Design the die into which a punch presses a dimple, 4 × 1.2 mm and 0.4 mm deep, in 0.5 mm silicon steel. The dimples later lock laminations into a stack.

Inside the die works a sprung ejector that lifts the dimple out again. From the top it has a blade 3.8 × 1.17 mm and 9 mm long, then a 5 mm round stem, then a collar 8.5 mm across that must stop against the die's underside with the blade flush on top. It moves down by up to 1.9 mm and is put in from below, at any angle, by hand. The tail under its collar ends in a screwdriver slot in line with the blade.

The holding plate is 25 mm thick and the die is flush with it, inserted from below. The backing plate has a 9.5 mm hole on the axis for the collar. Allow 16 × 16 mm of room. Force on the die: 2 kN a stroke, at 300 strokes a minute. Volume: 40 a year.

The ejector sets most of this shape. Its collar needs a stop, so the block is 9 mm wide. The hole below is 9.5 mm, so the block must be longer than that to stand on more than its corners and heels. At 12 mm it keeps about 37.4 mm² on the backing plate and the heels add 11, so 2 kN gives about 41 MPa.

The slit is 4 × 1.2 mm. From below, a 5.3 mm bore clears the stem for 17 mm. Then a funnel 4 mm high narrows toward the slit and steers the blade into line, since nobody can see it from underneath. It can't turn a blade that comes in within 18° of crosswise, or somewhat more with friction: the blade's rounded ends then bear square on the funnel's narrow sides. The fitter turns such a blade with a screwdriver in the slot of its tail. The last 4 mm are the plain slit. The stem stops 1 mm short of the funnel.

Tungsten carbide keeps the dimple's edge. The block is eroded from a sintered blank, ground, and made 0.01 under its window. Two heels, 5 high and 1.5 out, hold it down against the ejector's spring.

CAD program (build123d, mm):

```python
"""Interlock die."""

from math import cos, radians, sin
from build123d import *

UP = (Align.CENTER, Align.CENTER, Align.MIN)
PITCH = 53
DIMPLE_L = 4
DIMPLE_W = 1.2
DIE_T = 25
NECK_W, NECK_DEPTH = 1.5, 0.25  # run-out at shoulders and heels
WIRE_R = 0.2  # corner that the wire leaves
DIE_R = 0.8  # corners of the dies and their windows
PILOT_DIE = (12, 12)
SHAFT_DIE = (20, 20)
LOCK_DIE = (12, 9)
DIE_PLAY = 0.01
HEEL_W = 1.5
HEEL_H = 5
STEM_ROOM = 5.3
FUNNEL_Z = 17
FUNNEL_H = 4
FUNNEL_END = (3.6, 0.8)


def box(length, width, r):
    return [(x * length / 2, y * width / 2, r) for x, y in ((-1, -1), (1, -1), (1, 1), (-1, 1))]


def placed(corners, x, y, angle=0):
    c, s = cos(radians(angle)), sin(radians(angle))
    return [(x + u * c - v * s, y + u * s + v * c, r) for u, v, r in corners]


def outline(corners):
    with BuildSketch(mode=Mode.PRIVATE) as sketch:
        Polygon(*[corner[:2] for corner in corners], align=None)
        for x, y, r in corners:
            fillet(sketch.vertices().sort_by_distance((x, y, 0))[0], r)
    return sketch.sketch


def heels(length, width, x=0):
    """The outline over both heels of a die, which are a third of its length."""
    return placed(box(length // 3, width + 2 * HEEL_W, WIRE_R), x, 0)


def heel_necks(edge):
    """The run-outs over a die's heels, seen along x."""
    flank = max(y for _, y, _ in edge)
    return [placed(box(2 * (HEEL_W + NECK_DEPTH), NECK_W, WIRE_R), side * (flank + HEEL_W), HEEL_H + NECK_W / 2) for side in (-1, 1)]


SLIT = box(DIMPLE_L, DIMPLE_W, WIRE_R)
PILOT_SHAPE, SHAFT_SHAPE, LOCK_SHAPE = ((box(*size, DIE_R), heels(*size)) for size in (PILOT_DIE, SHAFT_DIE, LOCK_DIE))


def die_blank(edge, heel):
    """A carbide block that pushes into its window from below, up to its heels."""
    with BuildPart(mode=Mode.PRIVATE) as blank:
        with BuildSketch():
            add(outline(edge))
            offset(amount=-DIE_PLAY / 2)
        extrude(amount=DIE_T)
        extrude(outline(heel), HEEL_H)
        for corners in heel_necks(edge):
            extrude(Plane.YZ * outline(corners), PITCH, both=True, mode=Mode.SUBTRACT)
    return blank.part


with BuildPart() as die:
    add(die_blank(*LOCK_SHAPE))
    Cylinder(STEM_ROOM / 2, FUNNEL_Z, align=UP, mode=Mode.SUBTRACT)
    with BuildSketch(Plane.XY.offset(FUNNEL_Z)):
        Circle(STEM_ROOM / 2)
    with BuildSketch(Plane.XY.offset(FUNNEL_Z + FUNNEL_H)):
        Ellipse(FUNNEL_END[0] / 2, FUNNEL_END[1] / 2)
    loft(mode=Mode.SUBTRACT)
    extrude(outline(SLIT), DIE_T, mode=Mode.SUBTRACT)

result = die.part
```
